This panel closes the left of a benchtop analyzer. y runs rearward from the machine's middle, z up from the bench, in mm. 600 a year.

- Outer face: 470 from the middle.
- Rear cover: back at y 350, roof at z 447.
- Front band: face at y −275, from z 202 up. Below it a panel leans from (−258.5, 202) to (−225, 12). The band runs out to this panel; the leaning one ends 457.5 from the middle.
- The lid's rim falls forward at 16° from (235, 455). A rubber stop 10 across needs a seat at y −246, 463 from the middle.
- M4 threads behind: (−170, 29), (70, 29), (310, 29), (−258, 225), (−258, 268), (256, 310), (256, 420).
- Lid switch: two M3 screws 22 apart along the slope, about (−184, 319).
- A 60 mm fan's warm air leaves at (104, 242); fingers must stay out.
- Earth connection at (310, 70).
- Wiped with disinfectant.

The outline follows its neighbours: straight at the rear, sloped under the lid, stepped and leaning at the front. Laser-cut steel DC01, 2.28 mm thick, gives that shape without tooling, and steel can be earthed through a stud.

Three edges are folded inward by 12 mm: the slope, the upright front and the leaning front. The folds stiffen the sheet and hide its cut edges. The upright one laps over the band's end, and the leaning one stops 0.5 mm from the leaning panel. The sloped fold also carries the 10 mm lid stop. Adhesive tape alone would leave part of it unsupported: the bend takes 4.6 of the 12 mm and leaves 7.4 flat, so the stop's outer 2.6 mm hangs over the curve, up to 0.8 mm clear of the steel. A wider fold would add flat only on the inner side, away from the stop's place. The stop is therefore bonded with a two-part epoxy paste, which fills that wedge and sets hard, so that the lid can press there too. Coat and rubber are roughened and degreased first, and the stop is held in place until the paste has set. Bottom and rear edges stay flat.

Seven upright slots, 5 × 50 mm at 8 mm pitch, let the warm air out through about 1,700 mm². At 5 mm wide they keep fingers out.

Screw holes are 4.5 mm for M4 and 3.4 mm for the switch. The earth stud's hole is drilled, and its spot is masked from the powder coat.

The model, in FreeCAD:

```python
"""Left side. Side panel; its slanted top and its front edges are folded in."""

import FreeCAD as App
import Part
from FreeCAD import Vector
from math import radians, sqrt, tan

SKIN = 2.28
CLEAR = {2: 2.4, 3: 3.4, 4: 4.5, 5: 5.5}  # clearance holes by thread
STUD_D = 4
HALF, FRONT, REAR = 470, -275, 350
FOOT_H = 12
REAR_TOP = 447
BAND_LOW = 202
TOE_Y, UNDERCUT = -225, 10  # foot of the front panel, and its lean
SIDE_LIP, SLANT = 12, 16  # the sides' folded edges, and the fall of their tops
VENT_W, VENT_PITCH, SIDE_VENT_AT, SIDE_VENT_L, SIDE_VENTS = 5, 8, (104, 242), 50, 7
HINGE = (235, 455)
MAGNET_U = 440


def slope(angle):
    return tan(radians(angle))


def panel_y(z):
    """The outer face of the leaning front panel."""
    return TOE_Y - (z - FOOT_H) * slope(UNDERCUT)


def folded(lip, flat, t):
    """The section of a bent sheet: a lip up the y axis and a flat along the x axis, with an inner radius of t."""
    r = 2 * t
    mid_out, mid_in = r - r / sqrt(2), r - t / sqrt(2)
    return Part.Face(Part.Wire([
        Part.LineSegment(Vector(0, lip, 0), Vector(0, r, 0)).toShape(),
        Part.Arc(Vector(0, r, 0), Vector(mid_out, mid_out, 0), Vector(r, 0, 0)).toShape(),
        Part.LineSegment(Vector(r, 0, 0), Vector(flat, 0, 0)).toShape(),
        Part.LineSegment(Vector(flat, 0, 0), Vector(flat, t, 0)).toShape(),
        Part.LineSegment(Vector(flat, t, 0), Vector(r, t, 0)).toShape(),
        Part.Arc(Vector(r, t, 0), Vector(mid_in, mid_in, 0), Vector(t, r, 0)).toShape(),
        Part.LineSegment(Vector(t, r, 0), Vector(t, lip, 0)).toShape(),
        Part.LineSegment(Vector(t, lip, 0), Vector(0, lip, 0)).toShape(),
    ]))


def vent(y, z):
    """An upright slot through the sheet."""
    r = VENT_W / 2
    s = SIDE_VENT_L / 2 - r
    a, b = Vector(-HALF, y - r, z - s), Vector(-HALF, y + r, z - s)
    c, d = Vector(-HALF, y + r, z + s), Vector(-HALF, y - r, z + s)
    wire = Part.Wire([
        Part.Arc(a, Vector(-HALF, y, z - s - r), b).toShape(),
        Part.LineSegment(b, c).toShape(),
        Part.Arc(c, Vector(-HALF, y, z + s + r), d).toShape(),
        Part.LineSegment(d, a).toShape(),
    ])
    return Part.Face(wire).extrude(Vector(SKIN, 0, 0))


def drill(places, d):
    """Holes through the sheet at each (y, z)."""
    return [Part.makeCylinder(d / 2, SKIN, Vector(-HALF, y, z), Vector(1, 0, 0)) for y, z in places]


SIDE_BOLTS = [(-170, 29), (70, 29), (310, 29), (-258, 225), (-258, 268), (256, 310), (256, 420)]
EARTHS = [(310, 70)]  # each earth stud, on a spot masked from the coat
RIM = App.Placement(Vector(0, *HINGE), App.Rotation(Vector(1, 0, 0), SLANT))  # the lid when shut
LID_SWITCH_SCREWS = [RIM.multVec(Vector(-HALF, x - MAGNET_U, -15)) for x in (-11, 11)]

nose, crown = FRONT - SKIN, REAR_TOP
slant_z = HINGE[1] - (HINGE[0] - nose) * slope(SLANT)
peak = HINGE[0] - (HINGE[1] - crown) / slope(SLANT)
outline = [(panel_y(FOOT_H), FOOT_H), (REAR, FOOT_H), (REAR, crown), (peak, crown), (nose, slant_z), (nose, BAND_LOW), (panel_y(BAND_LOW), BAND_LOW)]
corners = [Vector(-HALF, y, z) for y, z in outline]
side = Part.Face(Part.makePolygon(corners + corners[:1])).extrude(Vector(SKIN, 0, 0))

# The lid stop is bonded to the first fold with epoxy paste, which fills the wedge over the bend
edges = [(3, 4, 14, 4.5), (4, 5, 4.5, 1), (6, 0, 3, 1)]  # from corner, to corner, and how short of each the fold ends
strips, folds = [], []
for a, b, lead, trail in edges:
    way = corners[b] - corners[a]
    # x runs into the panel from its edge, y through the sheet, z along the edge
    turn = App.Rotation(Vector(0, -way.z, way.y), Vector(1, 0, 0), way, "ZXY")
    section = App.Placement(corners[a], turn).toMatrix()
    before, after = 20 * (a == 3), 3 * (b != 4)
    strip = Part.makeBox(2 * SKIN + 1, SKIN + 2, way.Length + before + after, Vector(-1, -1, -before))
    strips.append(strip.transformed(section))
    fold = folded(SIDE_LIP, 8, SKIN).extrude(Vector(0, 0, way.Length - lead - trail))
    fold.translate(Vector(0, 0, lead))
    folds.append(fold.transformed(section))
side = side.cut(strips).fuse(folds).removeSplitter()

vent_y, vent_z = SIDE_VENT_AT
holes = [vent(vent_y + (i - (SIDE_VENTS - 1) / 2) * VENT_PITCH, vent_z) for i in range(SIDE_VENTS)]  # vents
holes += drill(SIDE_BOLTS, CLEAR[4])
holes += drill([(p.y, p.z) for p in LID_SWITCH_SCREWS], CLEAR[3])
holes += drill(EARTHS, STUD_D)

result = side.cut(holes)
Part.show(result)
```
